Each leg of a 6.1 kg drone ends in a bare carbon tube, 12 mm outside and 10 inside. It needs a foot that protects the tube and doesn't slip on roofs or wet rock.

The leg slopes at 31° to the ground. The centre of the tube's open end is 10.5 mm above flat ground. At rest a foot carries 15 N, and in a hard landing at 1 m/s about 140 N. The ground may be uneven, and the leg can stand at any rotation about its own axis, as it screws into the body.

The foot must stay on in flight, yet a technician should be able to replace it in the field by hand. It sees sun, ozone, water and -28 to 54 °C. Plan for 600 a year, plus spares.

Because the leg may stop at any rotation, the end is a ball: it meets the ground alike from every side. A radius of 10 mm, centred 1 mm beyond the tube's end, gives the height asked for. About 5 mm of rubber then lies between the tube's edge and flat ground to soften a landing.

A cuff runs 19 mm up the leg from the ball's centre. Its socket is 11.7 mm wide and 18 deep, 0.3 mm under the tube, so the stretched rubber grips without glue and still pulls off by hand. The wall is 1.75 mm, with two raised beads round it.

EPDM stands up to ozone, sun and water, and stays flexible well below -28 °C. The foot is pressed in a split mould round a pin that forms the socket. The mould is small and simple, and 600 a year pay for it.

The model, in FreeCAD:

```python
"""Foot. The origin is the ball's centre, 1 mm beyond the tube's end; z runs up the leg."""

import FreeCAD as App
import Part
from FreeCAD import Vector

FOOT_R = 10
LEG_D = 12
LEG_S0 = 1
CUFF_R, CUFF_S, CUFF_BEADS, FOOT_BORE = 7.6, 19, (12.5, 17), LEG_D - 0.3


def foot_solid():
    ball = Part.makeSphere(FOOT_R)
    cuff = Part.makeCylinder(CUFF_R, CUFF_S)
    beads = [Part.makeTorus(CUFF_R - 0.2, 1.1, Vector(0, 0, s)) for s in CUFF_BEADS]
    return ball.fuse(cuff).multiFuse(beads)


def make_foot():
    bore = Part.makeCylinder(FOOT_BORE / 2, CUFF_S - LEG_S0, Vector(0, 0, LEG_S0))
    return foot_solid().cut(bore)


result = make_foot()
Part.show(result)
```
